Needed: the crankshaft of a small hand-turned teaching model, 60 a year. Measure forwards from its rear end, which rests on the floor of a blind socket.

- 0 to 9.7 mm: rear collar with a 5.8 mm square socket.
- 9.7 to 11.7 mm: a cam with a 5.7 mm square hole.
- 11.7 to 25 mm: front collar, 5.8 mm square inside up to 23 mm and wider beyond.
- The collars run in walls centred at 1 and 23 mm.
- A crank arm, with a notch 5.5 mm wide, sits across the shaft at 40 mm. Its binding takes about 6 mm on each side of that centre.
- The hand pushes with up to 4 N sideways, 36 mm ahead of the arm and 28 mm off the axis.
- Collars and cam must not turn on the shaft.
- End it before 55 mm to leave room for fingers.
- Dry classroom, about 60 rpm.

The holes that grip the shaft are square, so a plain square stick carries the torque with no key, flat or pin. At 5.5 mm it fits the arm's notch and leaves 0.1 to 0.15 mm a side for glue in the cam and collars.

Bending is worst at the front wall, 53 mm behind the push: 4 × 53 = 212 N mm. Divided by 5.5³ / 6 = 27.7 mm³, that is 8 MPa. Maple takes many times this, so metal would only add weight and cost.

The stick is 49 mm long. That leaves 9 mm beyond the arm's centre, enough for the binding, and stays short of the fingers. It is sawn from planed strip, with no other cut, and tumbled to break its edges.

CAD program (FreeCAD, mm):

```python
"""Shaft."""

import FreeCAD as App
import Part
from FreeCAD import Vector

STICK = 5.5
SHAFT_L = 49

shaft = Part.makeBox(STICK, STICK, SHAFT_L, Vector(-STICK / 2, -STICK / 2, 0))

result = shaft
Part.show(result)
```
